The middle section of a see-through hobby servo's case: 500,000 a year. Datum: output axis x 0, base z 0, in mm; points are x/z.

Covers meet it at z 4.7 (20.18×8.68) and 13.3 (20×8.5), centred at x 5.75, with 0.8×1.2 pegs at x −3 and 14.5, y ±3. The upper one's 2.5×1.05 straps at x 6.8 hang to z 9.2, eyes 1.2 square from 10.3; the lower's 1.1×0.45 catches are at 8.3/2.47.

From below come, and are glued in with epoxy, a potentiometer (6.2, bush 2.6×1.1, flat at x −2.78), face 0/10.7, and a 6 mm motor, face 11.88/11.2. Pins of 0.7 and 0.8 stand on 8.14/9.5 and 4.22/9.95 and take 8 N. Greased gears of tip radius 3.08, 3.28 and 3.42 rest at 8.14/11.3, 4.22/12.1 and 0/13.1. Hold down a circuit board, top z 4.7, and clamp 0.9 mm cores in the lower cover's end slot, at x −4.34: 2.9 wide, flaring 30° inward, floor z 1.05.

The motor, the potentiometer and the feet of both pins are placed from this part, so one deck carries their seats. It is injection moulded in clear polycarbonate, with walls and deck 1.05 mm thick, as our shop fills that material from 1 mm. Round the two larger wheels the wall is scooped out, 0.12 mm clear of their tips. That leaves 0.71 mm of wall, the motor's bore leaves 0.81 mm of the end wall, and the pry notches, 0.5 mm deep, leave 0.55 mm at the rims; these spots are at most 3 mm across, and fill from the full wall beside them.

The deck steps up 0.55 mm over the potentiometer to keep its thickness there. The motor's can passes through the deck, which with the sleeve under it centres the can over 1.8 mm, and stops at a ledge on the side away from the gears. A key meets the potentiometer's flat. The pin seats are blind, with 0.01 mm of play, because a pressed pin would craze greased polycarbonate.

Cored corner columns take the pegs at both ends. Ramped catches stand in slots for the upper straps, and two hasps of its own reach down to the lower catches. A tongue ends at z 1.75, 0.7 mm above the slot's floor, and so squeezes the cores by 0.2 mm.

The part in CadQuery (millimetres):

```python
"""Middle case."""

import math
import cadquery as cq

LENGTH = 20.0  # at the upper seam
WIDTH = 8.5
CORNER_R = 1.0
INSIDE_R = 0.3
EDGE_R = 0.2
WALL = 1.05  # the shop fills polycarbonate from 1 mm; scooped out where a gear needs room
DRAFT = 0.6
SMALL_LEAD_IN = 0.1
PLAY = 0.1
MID_X = (LENGTH - WIDTH) / 2
LOWER_SEAM = 4.7
UPPER_SEAM = 13.3
DECK_TOP, POT_SEAT, DECK_STEP_D = 11.2, 10.7, 7.8  # the deck steps up over the potentiometer, and runs into walls and columns
PEG_INSET = 1.25
PEGS = [(MID_X + i * (LENGTH / 2 - PEG_INSET), j * (WIDTH / 2 - PEG_INSET)) for i in (-1, 1) for j in (-1, 1)]
PEG_D = 0.8
PEG_SEAT = 2.9
PEG_PRESS = 0.01  # 14 MPa round a peg
COLUMN_D = 2.7
UPPER_COLUMN_D = 2.0
COLUMN_BORE = 0.6
HASP_W, EYE_W, EYE_L, HASP_BAR = 2.5, 1.2, 1.2, 1.1
UPPER_HASP_X, UPPER_HASP_L = 6.8, 4.1
LOWER_HASP_X = 8.3
LOWER_HASP_L = 3.35
CATCH, CATCH_LAND, CATCH_RAMP, CATCH_PLAY = 0.45, 0.15, 0.7, 0.02
HASP_PLAY, HASP_LEAD_IN, BLADE_GAP = 0.05, 0.3, 0.3
NOTCH_X, NOTCH_W, NOTCH_H, NOTCH_DEPTH = 4.9, 3.0, 1.1, 0.5  # pry notches at the lower seam
UPPER_NOTCH_H = 0.5  # pry notch at the upper seam, in the end wall by the motor
SLOT_W, SLOT_FLARE, LEAD_PINCH = 2.9, 30, 0.2  # the slot widens inward, so a pull on the lead wedges the tongue
SLEEVE_END, SLEEVE_WALL, SLEEVE_LEAD_IN = 8.4, 1.1, 0.4
RIB_X = 2.7
RIB_Y = 3.3
RIB_W = 0.9
RIB_DEPTH = 1.1
KEY_W, KEY_X, KEY_END = 2.0, -2.8, 6.5  # key for the potentiometer
STAGES = [
    (0.2, 3.7, (8, 0.4, 1.06), (29, -0.4, 3.08)),
    (0.2, 3.9, (8, 0.4, 1.06), (31, -0.4, 3.28)),
    (0.25, 4.2, (8, 0.4, 1.33), (25, -0.09, 3.42)),
    (0.25, 4.2, (11, 0.35, 1.71), (22, -0.04, 3.03)),
    (0.275, 4.2, (9, 0.35, 1.6), (21, -0.07, 3.2)),
]
CENTRE_PLAY = 0.02  # teeth, bores, pilots, pin seats and pegs need precision moulds, good to 0.01
DAMP_PLAY = 0.02  # more in the first mesh, whose two nylon gears swell in room air
CENTRES = [centres + CENTRE_PLAY for _, centres, _, _ in STAGES]
PIN_B_X = CENTRES[2]
PIN_A_X = PIN_B_X + CENTRES[1]
MOTOR_X = PIN_A_X + CENTRES[0] + DAMP_PLAY
GEAR_LEVELS = [(11.3, 11.9, 13.8), (12.1, 12.9, 14.1), (13.1, 13.9, 15.8), (14.1, 15.7, 18.9)]
END_PLAY = 0.1
PIN_A_D = 0.7
PIN_A_FOOT = 9.5
PIN_B_D = 0.8
PIN_B_FOOT = 9.95
PIN_SEAT_PLAY = 0.01
BOSS_A_D = 1.3
BOSS_B_D = 1.8
BOSS_B_OFFSET = 0.15
REST_R, REST_ANGLE = 1.7, 240  # the third gear's rest, open toward the second gear
TIP_GAP = 0.12  # between a wheel and the scoop round it
PIN_ROOT_D, PIN_ROOT_END = 2.6, 8.9
MOTOR_D = 6.0
MOTOR_PILOT, MOTOR_STOP = 1.8, 1.5  # its can fits the deck closely over this length, and stops at a ledge this far from its axis
GLUE_GAP, PILOT_PLAY = 0.12, 0.02  # on diameter
POT_D = 6.2
POT_BUSH_D = 2.6
LEAD_D = 0.9
SLOPE = math.tan(math.radians(DRAFT))
SWELL = (UPPER_SEAM - LOWER_SEAM) * SLOPE  # the draft makes the case widest at the lower seam
SIDE = WIDTH / 2 + SWELL
UPPER_HASPS = (UPPER_HASP_X, WIDTH / 2, UPPER_SEAM, UPPER_HASP_L)  # x, the side wall's y, the seam's z, length
LOWER_HASPS = (LOWER_HASP_X, SIDE, LOWER_SEAM, LOWER_HASP_L)
COLUMN_MIDDLE = (LOWER_SEAM + UPPER_SEAM) / 2
SCOOPS = [wheel[2] + TIP_GAP for _, _, _, wheel in STAGES]


def level(z):
    return cq.Workplane("XY", origin=(0, 0, z))


def case_outline(z, grow, radius):
    """The case's rounded rectangle at height z, grown by so much a side."""
    outline = cq.Sketch().rect(LENGTH + 2 * grow, WIDTH + 2 * grow).vertices().fillet(radius).reset()
    return cq.Workplane("XY", origin=(MID_X, 0, z)).placeSketch(outline)


def discs(z, d, places):
    return level(z).pushPoints(places).circle(d / 2)


def pads(z, length, width, places):
    return level(z).pushPoints(places).rect(length, width)


def polar(r, degrees):
    return r * math.cos(math.radians(degrees)), r * math.sin(math.radians(degrees))


def sector(z, r0, r1, middle, angle):
    """A piece of a ring about the output axis."""
    start, end = middle - angle / 2, middle + angle / 2
    return (
        level(z)
        .moveTo(*polar(r0, start))
        .threePointArc(polar(r0, middle), polar(r0, end))
        .lineTo(*polar(r1, end))
        .threePointArc(polar(r1, middle), polar(r1, start))
        .close()
    )


def slot_outline(z, depth, play):
    """The lead's slot, so deep from the outside of the end wall, less so much play a side."""
    outer = SLOT_W / 2 - play
    inner = outer + depth * math.tan(math.radians(SLOT_FLARE))
    return level(z).polyline([(-SIDE, -outer), (depth - SIDE, -inner), (depth - SIDE, inner), (-SIDE, outer)]).close()


def rims(part, z, d):
    """The circular edges of diameter d at height z."""
    return part.edges("%CIRCLE").filter(lambda e: abs(e.Center().z - z) < 1e-3 and abs(2 * e.radius() - d) < 0.02)


def middle_case_skin():
    return case_outline(LOWER_SEAM, SWELL, CORNER_R + SWELL).extrude(UPPER_SEAM - LOWER_SEAM, taper=DRAFT)


def room(z, grow, depth):
    """The hollow of a case part from its rim at z, with a rounded floor."""
    hollow = case_outline(z, grow - WALL, INSIDE_R).extrude(depth, taper=DRAFT)
    return hollow.faces(">Z" if depth > 0 else "<Z").edges().fillet(EDGE_R)


def hasp_eye(x, side, seam, length):
    """The opening of the hasp on the +Y wall."""
    return cq.Workplane("XY", origin=(x, side - WALL - HASP_PLAY, seam - length + HASP_BAR)).box(
        EYE_W, 2 * WALL, EYE_L, centered=(True, False, False)
    )


def hasps(x, side, seam, length):
    """Two hasps that hang from a rim, flush with the side walls."""
    return (
        pads(seam, HASP_W, WALL, [(x, side - WALL / 2)])
        .extrude(-length, taper=DRAFT)
        .faces("<Z")
        .edges("not >Y")
        .chamfer(HASP_LEAD_IN)
        .cut(hasp_eye(x, side, seam, length))
        .mirror("XZ", union=True)
    )


def hasp_bed(x, side, seam, length):
    """The slot for a hasp in the +Y wall; a ramped catch stands in it."""
    floor, catch = side - WALL - HASP_PLAY, seam - length + HASP_BAR + CATCH_PLAY
    bed = cq.Workplane("XY", origin=(x, floor, seam - length - BLADE_GAP)).box(
        HASP_W + 2 * PLAY, 2 * WALL, length + BLADE_GAP, centered=(True, False, False)
    )
    ramp = (
        cq.Workplane("YZ", origin=(x, 0, 0))
        .polyline([(floor, catch), (floor + CATCH, catch), (floor + CATCH, catch + CATCH_LAND), (floor, catch + CATCH_LAND + CATCH_RAMP)])
        .close()
        .extrude(EYE_W / 2 - HASP_PLAY, both=True)
    )
    return bed.cut(ramp)


def hasp_beds(*place):
    return hasp_bed(*place).mirror("XZ", union=True)


soffit = DECK_TOP - WALL
height, sleeve = soffit - LOWER_SEAM, soffit - SLEEVE_END
pot, motor, pin_a, pin_b = (0, 0), (MOTOR_X, 0), (PIN_A_X, 0), (PIN_B_X, 0)
case = (
    middle_case_skin()
    .cut(room(LOWER_SEAM, SWELL, height))
    .cut(room(UPPER_SEAM, 0, DECK_TOP - UPPER_SEAM))
    .cut(pads(DECK_TOP, HASP_W + 2 * PLAY, WIDTH, [(UPPER_HASP_X, 0)]).extrude(EDGE_R))  # the deck runs out flat into the hasps' slots
)
# Corner columns, the deck's step over the potentiometer, and the ledge that stops the motor
case = (
    case.union(discs(soffit, COLUMN_D, PEGS).extrude(-height, taper=DRAFT))
    .union(discs(DECK_TOP, UPPER_COLUMN_D, PEGS).extrude(UPPER_SEAM - DECK_TOP, taper=DRAFT))
    .union(discs(DECK_TOP, DECK_STEP_D, [pot]).extrude(POT_SEAT + WALL - DECK_TOP, taper=DRAFT))
    .union(pads(DECK_TOP, MOTOR_D / 2, WIDTH - WALL, [(MOTOR_X + MOTOR_STOP + MOTOR_D / 4, 0)]).extrude(WALL, taper=DRAFT))
)
# Sleeves for the potentiometer and the motor, webbed to the corners
for place, d, way in ((pot, POT_D, -1), (motor, MOTOR_D, 1)):
    case = case.union(discs(soffit, d + 2 * SLEEVE_WALL, [place]).extrude(-sleeve, taper=DRAFT))
    case = case.union(pads(soffit, WIDTH - WALL, WIDTH - WALL, [(place[0] + way * WALL, 0)]).extrude(-sleeve, taper=DRAFT))
case = case.intersect(middle_case_skin())
# Scoops round the second and the third wheel
for place, n in ((pin_b, 1), (pot, 2)):
    floor = GEAR_LEVELS[n][0] - 2 * END_PLAY
    case = case.cut(discs(floor, 2 * SCOOPS[n], [place]).extrude(UPPER_SEAM - floor, taper=-DRAFT))
# Ribs that hold the board down
case = case.union(pads(soffit, RIB_W, RIB_DEPTH, [(RIB_X, j * RIB_Y) for j in (-1, 1)]).extrude(-height, taper=DRAFT))
# Roots of the gear pins, and the rests of the first, second and third gear; the second's is set aside to clear the first
case = (
    case.union(discs(soffit, PIN_ROOT_D, [pin_a, pin_b]).extrude(PIN_ROOT_END - soffit, taper=DRAFT))
    .union(discs(DECK_TOP, BOSS_A_D, [pin_a]).extrude(GEAR_LEVELS[0][0] - DECK_TOP))
    .union(discs(DECK_TOP, BOSS_B_D, [(PIN_B_X - BOSS_B_OFFSET, 0)]).extrude(GEAR_LEVELS[1][0] - DECK_TOP))
    .union(sector(DECK_TOP, REST_R, REST_R + WALL, 180, REST_ANGLE).extrude(GEAR_LEVELS[2][0] - DECK_TOP))
)
# Seats, each with room for glue, a close pilot in the deck, a lead-in, and a free way past the columns
for place, d, floor, pilot, top in (
    (pot, POT_D, POT_SEAT, POT_BUSH_D, POT_SEAT + WALL),
    (motor, MOTOR_D, DECK_TOP - MOTOR_PILOT, MOTOR_D, DECK_TOP),
):
    bore = d + GLUE_GAP
    case = (
        case.cut(discs(SLEEVE_END, bore, [place]).extrude(floor - SLEEVE_END))
        .cut(discs(floor, pilot + PILOT_PLAY, [place]).extrude(top - floor))
        .cut(discs(SLEEVE_END, bore + PLAY, [place]).extrude(LOWER_SEAM - SLEEVE_END, taper=-DRAFT))
        .cut(cq.Workplane(obj=cq.Solid.makeCone((bore + PLAY) / 2, bore / 2, SLEEVE_LEAD_IN, cq.Vector(*place, SLEEVE_END))))
    )
case = rims(case, POT_SEAT, POT_BUSH_D + PILOT_PLAY).chamfer(SMALL_LEAD_IN)
# Key that clocks the potentiometer by its flat
case = case.union(pads(POT_SEAT, WALL, KEY_W, [(KEY_X - WALL / 2, 0)]).extrude(KEY_END - POT_SEAT, taper=DRAFT))
# Blind seats for the gear pins
for place, d, foot, gear in ((pin_a, PIN_A_D, PIN_A_FOOT, 0), (pin_b, PIN_B_D, PIN_B_FOOT, 1)):
    mouth = GEAR_LEVELS[gear][0]
    case = case.cut(discs(foot, d + PIN_SEAT_PLAY, [place]).extrude(mouth - foot))
    case = rims(case, mouth, d + PIN_SEAT_PLAY).chamfer(SMALL_LEAD_IN)
# The columns are cored from both ends, each end with a seat for a peg
for rim, way in ((LOWER_SEAM, 1), (UPPER_SEAM, -1)):
    case = case.cut(discs(rim, PEG_D - PEG_PRESS, PEGS).extrude(way * PEG_SEAT))
    case = case.cut(discs(COLUMN_MIDDLE, COLUMN_BORE, PEGS).extrude(rim + way * PEG_SEAT - COLUMN_MIDDLE, taper=-DRAFT))
    case = rims(case, rim, PEG_D - PEG_PRESS).chamfer(SMALL_LEAD_IN)
# Pry notches
notches = (
    cq.Workplane("YZ", origin=(NOTCH_X, 0, 0))
    .polyline([(SIDE - NOTCH_DEPTH, LOWER_SEAM), (SIDE, LOWER_SEAM), (SIDE, LOWER_SEAM + NOTCH_H)])
    .close()
    .extrude(NOTCH_W / 2, both=True)
    .mirror("XZ", union=True)
)
case = case.cut(notches)
case = case.cut(pads(UPPER_SEAM, 2 * NOTCH_DEPTH, NOTCH_W, [(MID_X + LENGTH / 2, 0)]).extrude(-UPPER_NOTCH_H, taper=DRAFT))
# Beds for the gear cover's hasps, hasps for the bottom cover, and the tongue that pinches the lead in its slot
case = (
    case.cut(hasp_beds(*UPPER_HASPS))
    .union(hasps(*LOWER_HASPS))
    .union(slot_outline(LOWER_SEAM, WALL, PLAY / 2).extrude(WALL + LEAD_D - LEAD_PINCH - LOWER_SEAM, taper=DRAFT))
)

result = case
```
